Please design the beam that takes the thrust of a 6 t press. A jack pushes up against the middle of its underside with 58.8 kN, through a steel plate 112 mm long and 60 mm deep that is welded on. At 150% of this load the beam must still be elastic.

It sits between two uprights whose facing sides are 334 mm apart and 60 mm deep. They run 60 mm up from the level of the beam's underside.

Two wire eyes for return springs are also welded to the underside, 83 mm to either side of the middle. Each is pulled down with up to 260 N. The press stands in damp workshops. One beam per press, 3,000 a year.

Bending decides this beam. With the thrust taken as spread evenly over the 112 mm plate, the moment in the middle is 29.4 kN × (167 − 28) mm = 4.1 kN·m.

A cold-formed 60 × 60 × 6 square tube in S355, with the usual 12 mm outer corners, has a section modulus of 18.7 cm³, so it sees 218 MPa, and 328 at 150% against a yield of 355. The tighter corners drawn here would give 20.4 cm³, which stock tube doesn't reach. A 4 mm wall would reach 420 and yield. The springs add next to nothing.

Stock tube is sawn to 334 mm. Its 60 mm sides match the uprights, so the weld runs round the whole end. The flat underside takes the plate and the eyes.

Welding closes both ends, so a 4 mm hole in the rear wall lets the hot air out. Powder coating follows after welding.

CAD program (CadQuery, mm):

```python
"""Top beam. The origin is its centre, 30 mm above the underside."""

import cadquery as cq

WIDTH = 400
DEPTH = 60
FLANGE = 33
SPAN = WIDTH - 2 * FLANGE
BEAM = 60
BEAM_WALL = 6
VENT = 4                                            # lets the air out while the top beam is welded shut


def square_tube(wall):
    bore = cq.Workplane("YZ").rect(DEPTH - 2 * wall, BEAM - 2 * wall).extrude(SPAN / 2, both=True)
    return (
        cq.Workplane("YZ")
        .rect(DEPTH, BEAM)
        .extrude(SPAN / 2, both=True)
        .edges("|X")
        .fillet(wall)
        .cut(bore)
    )


vent = cq.Workplane("XZ", origin=(0, DEPTH / 2, 0)).circle(VENT / 2).extrude(2 * BEAM_WALL)
beam = square_tube(BEAM_WALL).cut(vent)

result = beam
```
